Join a cylinder's piston rod to the spindle it drives. Both have M8 threads and lie on one axis.

The rod's thread is 15 mm long and must also take a 4 mm lock nut and a 2 mm spring washer. The spindle's threaded tail is 10 mm long and ends in a shoulder. The rod's end should meet the spindle's tail, so that no one has to count turns to set the stroke.

The joint travels 200 mm inside a tube of 20.4 mm bore and must not touch it. The tube has a lengthwise slot, 5.8 mm wide. An M3 × 4 cap screw, with a head 5.5 mm wide and 3 mm high, is to ride in that slot and keep the spindle from turning, so it needs a seat on this part.

The push is 188 N, reversing up to 60 times a minute. A spanner must be able to hold the part.

One M8 thread right through serves both ends. The spindle fills 10 mm up to its shoulder and the rod the other 8, so an 18 mm length brings their ends together and the stroke needs no setting. Of the rod's 15 mm of thread, 7 remain for the lock nut and washer.

Hexagon bar, 17 mm across flats, gives the spanner its grip and the stop screw a flat seat. Its corners measure 19.6 mm, too close to the 20.4 mm bore, so they are turned down to 18.5 mm, leaving 0.95 mm a side.

The M3 cross thread is 3 mm from the spindle's end. The screw's head then stands from 8.5 to 11.5 mm off the axis, 1.3 mm past the tube's bore and into the slot. The wall is 4.5 mm thick there, so the 4 mm screw does not touch the spindle.

The load is light, so free-cutting steel is strong enough and taps cleanly. It is blackened.

The part in build123d (millimetres):

```python
"""Connecting nut."""

from build123d import *

UP = (Align.CENTER, Align.CENTER, Align.MIN)
LEAD_IN = 0.5
ROD_THREAD = 8
ROD_END = 30
COUPLING_AF = 17
COUPLING_L = 18
COUPLING_FACE_D = 16.5
COUPLING_LEAD_IN = 0.2
COUPLING_D = 18.5  # the hexagon's corners are turned off, clear of the guide tube
STOP_SCREW = 3
STOP_SCREW_AT = 37
SPINDLE_THREAD_L = 10
SPINDLE_AT = ROD_END + SPINDLE_THREAD_L
COUPLING_AT = SPINDLE_AT - COUPLING_L


def turned(*outline):
    """A solid of revolution about Z from (diameter, z) corners."""
    with BuildPart(mode=Mode.PRIVATE) as part:
        with BuildSketch(Plane.XZ):
            with BuildLine():
                Polyline(*[(d / 2, z) for d, z in outline], close=True)
            make_face()
        revolve(axis=Axis.Z)
    return part.part


def bore(d, length, far_lead_in=True, lead_in=LEAD_IN):
    """The room of a bore from z = 0 to length, with its lead-ins."""
    far = [(d, length - lead_in), (d + 2 * lead_in, length)] if far_lead_in else [(d, length)]
    return turned((0, 0), (d + 2 * lead_in, 0), (d, lead_in), *far, (0, length))


def frame(origin, z_dir, x_dir=None):
    return Location(Plane(origin=origin, x_dir=x_dir, z_dir=z_dir))


end = (COUPLING_D - COUPLING_FACE_D) / 2
with BuildPart() as nut:
    with BuildSketch():
        RegularPolygon(COUPLING_AF / 2, 6, major_radius=False)
    extrude(amount=COUPLING_L)
    add(turned((0, 0), (COUPLING_FACE_D, 0), (COUPLING_D, end), (COUPLING_D, COUPLING_L - end), (COUPLING_FACE_D, COUPLING_L), (0, COUPLING_L)), mode=Mode.INTERSECT)
    add(bore(ROD_THREAD, COUPLING_L, True, COUPLING_LEAD_IN), mode=Mode.SUBTRACT)
    with Locations(frame((0, 0, STOP_SCREW_AT - COUPLING_AT), (0, 1, 0))):
        Cylinder(STOP_SCREW / 2, COUPLING_AF, align=UP, mode=Mode.SUBTRACT)

result = nut.part
```
